The lamp's push button needs a waterproof cover that a finger can work. It mounts in a 12 mm round hole through a 2.4 mm plastic wall. Taking the wall's outer face as datum, the top of a small tactile switch lies 5.9 mm inside, on the hole's axis; it clicks at 2.6 N. Guards on both sides stand 5 mm out from the wall, and the button must stay well below them so that the lamp cannot rest on it. A charge indicator on the board behind should be visible through the button. Outdoor use, IP65. It is fitted from outside by hand, with no separate fasteners. 20,000 a year.

Translucent silicone seals, flexes and lets the indicator glow through, so one compression-moulded piece does everything. The neck is 12.6 mm across in the 12 mm hole, a grip of 0.3 mm a side. A flange outside and a barb inside form a groove 2.1 mm long; over the 2.4 mm wall it stays stretched and pulls the flange tight. Below the barb a taper leads the boot into the hole.

The top stands only 2 mm proud, 3 mm below the guards. Its roof is 1 mm thick round a central stem, so it bends easily and springs back. The stem ends 5.3 mm inside the wall, 0.6 mm above the switch, and so does not hold it down at rest. The barb is soft enough to strip out of the mould.

The part in CadQuery (millimetres):

```python
"""Switch boot. Grooved into the cover's wall, whose outside is z = 0; the barb draws the flange tight, and the stem ends just over the switch."""

import cadquery as cq

COVER_WALL = 2.4
CONTROL_GAP = 8.5
BUTTON_HOLE = 12
SWITCH_H = 5
SWITCH_GAP = 0.6
RUBBER_GRIP = 0.3  # a side, on the boot in its hole


def turned(*profile):
    """A body of revolution through (radius, height) corners."""
    return cq.Workplane("XZ").polyline(profile).close().revolve(360, (0, 0, 0), (0, 1, 0))


neck, barb = BUTTON_HOLE / 2 + RUBBER_GRIP, RUBBER_GRIP - COVER_WALL
stem_end = SWITCH_H + SWITCH_GAP - CONTROL_GAP - COVER_WALL

result = turned((0, 2), (4, 2), (neck + 1.5, 1), (neck + 1.5, 0), (neck, 0), (neck, barb), (neck + 0.5, barb), (neck + 0.5, barb - 0.6),
                (neck - 0.6, -COVER_WALL - 1.5), (4.6, -COVER_WALL - 1.5), (4.6, 0.4), (4, 1), (1.8, 1), (1.6, stem_end), (0, stem_end))
```
